On each side of a pool cleaner a toothed track runs over a pulley and under two idlers. All three sit on plain posts and would slide off outward. The part wanted here keeps them on, stops the track from jumping teeth, and carries the upper screws of the side cover.

Datum: the pulley's axis, and the track's inner edge, measured outward. The idlers' axes lie 50 mm to either side and 4 mm lower. The track is 24 mm wide. The pulley ends at 26.5 mm, the idlers at 26.7. The idlers' posts end at 28, about 11.7 mm across, cored for 4.2 mm screws. Round the pulley the track's lugs reach a radius of 28.6 mm; its teeth are 2.4 mm high. In a jam the track pulls with 270 N.

The cover's two 3.5 mm screws come at ±26.5 mm, 7 mm below the axis, and the cover seats at 42 mm. It all runs wet. 40,000 a year.

One ABS moulding does the three jobs. A 3 mm plate lies across both idler posts at 27 mm, which leaves a gap of 0.5 mm to the pulley and 0.3 mm to the idlers. The posts' tips enter round recesses 1 mm deep, so the plate ties the free ends of the two posts together as well as capping them.

A track jumps when it lifts by more than its teeth. An arched hood therefore reaches back from the plate over the top of the pulley, across the track's full width. Its inner radius is 29.55 mm at the plate and, for draft, 0.3 mm more at the far end, so it clears the lugs by 1 to 1.3 mm in normal running and touches nothing. The teeth are 2.4 mm high, which leaves 1.1 mm for the posts to bend in a jam. That needs a test at full torque.

Two bosses, 12 mm high, bring the cover's screws out to its seat. Plate, hood and bosses all draw in one direction, so the mould needs no slides.

The part in build123d (millimetres):

```python
"""Bridge. x runs along the robot, y up and z outward; the pulley's axis lies at x = 0, y = 102, and the track's inner edge at z = 179."""

import math
from functools import cache
from build123d import *

BOTH = (-1, 1)
WALL, THIN, DRAFT = 3, 2.5, 0.6
PILOT, CLEAR = {2.9: 2.3, 3.5: 2.8, 4.2: 3.3}, {2.9: 3.2, 3.5: 3.9, 4.2: 4.6}  # holes for thread-forming screws
COVER_SEAT_W = 221
COVER_SCREWS = [(-26.5, 95), (26.5, 95)]
AXLE_Z = 43
TRACK_W = (179, 203)
BAND = 3
LUG_H = 5
WHEEL_TEETH, WHEEL_R, PULLEY_TEETH = 20, 31.5, 14  # radii to the middle of the band
PULLEY_R = WHEEL_R * PULLEY_TEETH / WHEEL_TEETH
DRIVE_Z = 102
KEEPER_GAP = 1
IDLER_X = 50
IDLER_R = 17
POST_D = 12
IDLER_Z = AXLE_Z + WHEEL_R + BAND / 2 + LUG_H + IDLER_R
IDLERS = [(s * IDLER_X, IDLER_Z) for s in BOTH]
BRIDGE_W = 206


def pin(d, z0, z1, at=(0, 0), draft=DRAFT):
    """A boss or core pin, d across at z0, which narrows toward z1."""
    plane, length = Plane((*at, z0), x_dir=(1, 0, 0), z_dir=(0, 0, z1 - z0)), abs(z1 - z0)
    return Solid.make_cone(d / 2, d / 2 - length * math.tan(math.radians(draft)), length, plane) if draft else Solid.make_cylinder(d / 2, length, plane)


def pilot(screw, z0, z1, at):
    """The cored hole for a thread-forming screw, from its mouth at z0."""
    return pin(PILOT[screw] + abs(z1 - z0) * math.tan(math.radians(DRAFT)), z0, z1, at)


def pad(size, radius, z0, z1, at=(0, 0), draft=DRAFT):
    """A pad, rib or pocket with round corners, of that size at z0, which narrows toward z1."""
    wires = []
    for z, less in ((z0, 0), (z1, abs(z1 - z0) * math.tan(math.radians(draft)))):
        face = Face.make_rect(size[0] - 2 * less, size[1] - 2 * less, Plane((*at, z)))
        wires.append((face.fillet_2d(radius - less, face.vertices()) if radius else face).outer_wire())
    return Solid.make_loft(wires, ruled=True)


@cache
def make_bridge():
    """It traps pulley and idlers and takes the cover's upper screws. Its hood passes 1 over the lugs, so that teeth of 2.4 can't ride out of the pulley."""
    top, centre, hood_r = BRIDGE_W + WALL, (0, DRIVE_Z), PULLEY_R + BAND / 2 + LUG_H + KEEPER_GAP
    with BuildPart() as bridge:
        with BuildSketch(Plane.XY.offset(BRIDGE_W)) as plate:
            Polygon((-IDLER_X - 9, 88), (IDLER_X + 9, 88), (IDLER_X + 9, 106), (24, 124), (-24, 124), (-IDLER_X - 9, 106), align=None)
            fillet(plate.vertices(), 7)
            with Locations(centre):
                Circle(hood_r + THIN + 0.8)
            split(bisect_by=Plane((0, 88, 0), z_dir=(0, 1, 0)))
        extrude(amount=WALL)
        ring_wall = pin(2 * (hood_r + THIN) + 0.4, BRIDGE_W, TRACK_W[0], centre) - pin(2 * hood_r, BRIDGE_W, TRACK_W[0], centre, -DRAFT)
        add([ring_wall & pad((44, 30), 0, BRIDGE_W, TRACK_W[0], (0, DRIVE_Z + 30)), *[pin(8.6, top, COVER_SEAT_W, at) for at in COVER_SCREWS]])
        add([pilot(3.5, COVER_SEAT_W + 1, top, at) for at in COVER_SCREWS], mode=Mode.SUBTRACT)
        for at in IDLERS:
            add([pin(POST_D - 0.1, BRIDGE_W, BRIDGE_W + 1, at, 0), pin(CLEAR[4.2], BRIDGE_W, top, at, 0)], mode=Mode.SUBTRACT)
    return bridge.part


result = make_bridge()
```
